Cover for the motor side of a drone's pod, 400 a year. Half the pods fly upside down, and no water may collect in it then.

Datum: x outward from the motor axis, z from the arm tube's axis toward the propeller.

- It meets the back cover at z = 0, on the outline (-150, ±46), (-36, ±81), (24, ±81), (84, ±28), corners 18 mm. The 50 mm tube enters at the inner end.
- The motor plate's top is at z = 44, with M4 threads at (61, 0) and (-15, ±59).
- The motor's fixed foot is 76 mm across. Its rotor, 140 mm across, turns from z = 50 up, and its windings reach down to z = 51. Air must get in.
- A position light, 34 × 48 × 11 mm, sits at x = -110 and must stand at least 15 mm above the motor plate. Its lead enters at (-100, -12).

Sun, rain and wash.

At 400 a year, with sun all day, a moulding in ASA suits. The shape is built to leave a plain two-part mould. Walls are about 2.5 mm and lean inward toward the top, and every hole lies along the draw. The tube's opening is a half round at the seam, so it needs no slide, and it leaves 0.6 mm round the tube.

The deck rests on the motor plate and is 2.5 mm thick, which leaves low screw heads room under the motor. Its three screws are reached only before the motor goes on. A 110 mm opening surrounds the motor's foot and lets air in.

A hump rises to z = 64 and carries the light, with a 6 mm hole for its lead. In a hanging pod the hump is the lowest place, so a 5 mm hole on each side of the light drains it.

The part in build123d (millimetres):

```python
"""Pod cowl."""

from build123d import *

CLEAR = {3: 3.4, 4: 4.5, 5: 5.5, 6: 6.6, 8: 9}
TUBE_D = 50
MOUNT_TAIL_X = -130
COWL_ROWS = [(0.2, -150, 46, -36, 24, 81, 84, 28, 18, 0.2, 2.5), (20, -149.3, 45.2, -36, 24, 80.2, 82, 28, 18, 19.8, 2.5),
             (46.5, -148.3, 44.2, -30, 28, 71, 72, 30, 30, 44, 2.2)]
COVER_WALL = 2.5
COVER_GAP = 0.6
COWL_OPENING_R = 55
COWL_SCREWS = [(61, 0), (-15, 59), (-15, -59)]
HUMP_X = -110
HUMP_TOP = 64
HUMP_FOOT = (70, 78)
HUMP_ROOF = (60, 62)
LIGHT_LEAD = (-100, -12)
HUMP_DRAIN_D, HUMP_DRAIN_X = 5, 23  # each side of the light
HIGH = (Align.CENTER, Align.CENTER, Align.MAX)


def holes(plane, spots, d, depth):
    with Locations(plane), Locations(*spots):
        Cylinder(d / 2, depth, align=HIGH, mode=Mode.SUBTRACT)


def outline(points, mode=Mode.ADD):
    area = sum(a[0] * b[1] - b[0] * a[1] for a, b in zip(points, [*points[1:], points[0]]))
    Polygon(*(points if area > 0 else points[::-1]), align=None, mode=mode)


def pod_body(rows, inside=False):
    """The faceted body through the rows, or the room inside it."""
    sections = []
    for z, x0, w0, x1, x2, w1, x3, w3, radius, inner_z, inset in rows:
        half = [(x0, -w0), (x1, -w1), (x2, -w1), (x3, -w3)]
        with BuildSketch(Plane.XY.offset(inner_z if inside else z)) as level:
            outline(half + [(x, -y) for x, y in half[::-1]])
            fillet(level.vertices(), radius)
            if inside:
                offset(amount=-inset)
        sections.append(level.sketch.face().outer_wire())
    return Solid.make_loft(sections, ruled=True)


def cowl_body(inside=False):
    wall, deck = COVER_WALL * inside, COWL_ROWS[-1][0]
    levels = [Pos(HUMP_X, 0, z - wall) * RectangleRounded(length - 1.5 * wall, width - 1.5 * wall, 14 - wall, mode=Mode.PRIVATE).wire()
              for z, (length, width) in ((deck, HUMP_FOOT), (HUMP_TOP, HUMP_ROOF))]
    return pod_body(COWL_ROWS, inside) + Solid.make_loft(levels, ruled=True)


# The motor side of the pod, with a hump for the arm light. In a hanging pod the hump is the lowest place, and lets the rain out.
deck, outside, room = Plane.XY.offset(COWL_ROWS[-1][0]), cowl_body(), cowl_body(inside=True)
with BuildPart() as cowl:
    add(outside - room)
    holes(deck, [(0, 0)], 2 * COWL_OPENING_R, COVER_WALL)
    holes(deck, COWL_SCREWS, CLEAR[4], COVER_WALL)
    holes(Plane.XY.offset(HUMP_TOP), [LIGHT_LEAD], 6, COVER_WALL)
    holes(Plane.XY.offset(HUMP_TOP), [(HUMP_X + s * HUMP_DRAIN_X, 0) for s in (1, -1)], HUMP_DRAIN_D, COVER_WALL)
    holes(Plane.YZ.offset(MOUNT_TAIL_X), [(0, 0)], TUBE_D + 2 * COVER_GAP, 40)

result = cowl.part
```
